Sixty of these a year hold the worm gearboxes that turn the metering rollers of a feed wagon. Each gearbox rides on its roller's shaft, with its face parallel to a sheet wall and 42 mm from it. The face has a 50 mm pilot and four M6 threads on a 65 mm circle, at 45° to the horizontal. The wall has a 9 mm hole 100 mm to one side of the shaft and 32 mm below it. Between wall and gearbox sits the shaft's bearing, which reaches 33 mm from the wall and, with its grease nipple, up to 36 mm to the side of the shaft. Peak torque is 15 N·m in either direction, in damp, dusty air.

The torque is small: 15 N·m at 105 mm from the shaft puts 143 N on the wall bolt. The real task is to bridge 42 mm round a bearing, so the arm is one piece of 3 mm S235, laser cut, bent twice and powder coated.

The face plate has a 50.4 mm pilot hole and four 6.6 mm holes. It lies within the 42 mm gap and still clears the bearing by almost 6 mm. A strip 34 mm wide leaves its side, turns toward the wall 72 mm from the shaft, well outside the bearing, and turns again to lie flat on the wall. The 9 mm hole for the M8 bolt is in this foot.

The torque loads the strip mainly across its 34 mm width, its stiff direction, so it needs no rib. Both bends are parallel and suit an ordinary press brake.

The part in FreeCAD (millimetres):

```python
"""Roller torque arm. In the gearbox's own axes, its face on z = 0 and the wall toward -Z; the foot is bolted to the wall."""

import FreeCAD as App
import Part
from FreeCAD import Vector
from math import cos, radians, sin

FRAME = 3.04
BEND_RADIUS = {FRAME: 3.5}
CLEAR = {6: 6.6, 8: 9}
WALL_Y = 298
ROLLER_GEAR = {"width": 58, "spigot": 50, "circle": 65, "screw": 6}
ROLLER_GEAR_Y = 372
ROLLER_ARM_BOLT, ROLLER_ARM_FOLD, ROLLER_ARM_W = (100, -32), 72, 34  # from the roller's axis


def polar(radius, angle):
    return radius * cos(radians(angle)), radius * sin(radians(angle))


def setback(gauge):
    """From the outside corner of a square bend to the flat."""
    return gauge + BEND_RADIUS[gauge]


def fold(y, line, gauge, length):
    """Folded sheet from y toward -Y: one face follows the line (x, z), the metal lies to its left, each corner is a bend."""
    normal = Vector(0, -1, 0)
    near = [Vector(x, y, z) for x, z in line]
    ways = [(b - a).normalize() for a, b in zip(near, near[1:])]
    lefts = [normal.cross(way) for way in ways]
    far = [p + (a + b) * (gauge / (1 + a.dot(b))) for p, a, b in zip(near, lefts[:1] + lefts, lefts + lefts[-1:])]
    points = near + far[::-1]
    sheet = Part.Face(Part.makePolygon(points + points[:1])).extrude(normal * length)

    inners, outers = [], []
    for k in range(1, len(near) - 1):
        left_turn = ways[k - 1].cross(ways[k]).dot(normal) > 0
        inner, outer = (far[k], near[k]) if left_turn else (near[k], far[k])
        inners.append(inner + normal * (length / 2))
        outers.append(outer + normal * (length / 2))
    for middles, radius in ((inners, BEND_RADIUS[gauge]), (outers, setback(gauge))):
        edges = [e for e in sheet.Edges if any((e.CenterOfMass - m).Length < 0.01 for m in middles)]
        sheet = sheet.makeFillet(radius, edges)
    return sheet


def holes(z, centres, diameter, reach=10):
    """Cutters for holes through what lies within reach of the level z."""
    return [Part.makeCylinder(diameter / 2, 2 * reach, Vector(x, y, z - reach)) for x, y in centres]


def gear_screws(gear, turn=0):
    return [polar(gear["circle"] / 2, 45 + 90 * k + turn) for k in range(4)]


def gear_face(gear, turn=0):
    """Pilot and screw holes for a gearbox's side flange."""
    return (holes(0, [(0, 0)], gear["spigot"] + 0.4, FRAME)
            + holes(0, gear_screws(gear, turn), CLEAR[gear["screw"]], FRAME))


(bolt_x, bolt_y), wall = ROLLER_ARM_BOLT, WALL_Y + FRAME - ROLLER_GEAR_Y + ROLLER_GEAR["width"] / 2
half, low = ROLLER_GEAR["circle"] / 2 + 5, bolt_y - ROLLER_ARM_W / 2

plate = Part.makeBox(2 * half, half - low, FRAME, Vector(-half, low, -FRAME))
# upright edges, except the one where the arm leaves the plate
corners = [e for e in plate.Edges
           if abs(e.CenterOfMass.z + FRAME / 2) < 0.01
           and not (e.CenterOfMass.x > 0 and e.CenterOfMass.y < 0)]
plate = plate.makeFillet(10, corners)

arm = fold(low + ROLLER_ARM_W,
           [(half, -FRAME), (ROLLER_ARM_FOLD, -FRAME), (ROLLER_ARM_FOLD, wall), (bolt_x + 15, wall)],
           FRAME, ROLLER_ARM_W)
part = plate.fuse(arm).removeSplitter()
for cutter in gear_face(ROLLER_GEAR) + holes(wall, [ROLLER_ARM_BOLT], CLEAR[8]):
    part = part.cut(cutter)

result = part.removeSplitter()
Part.show(result)
```
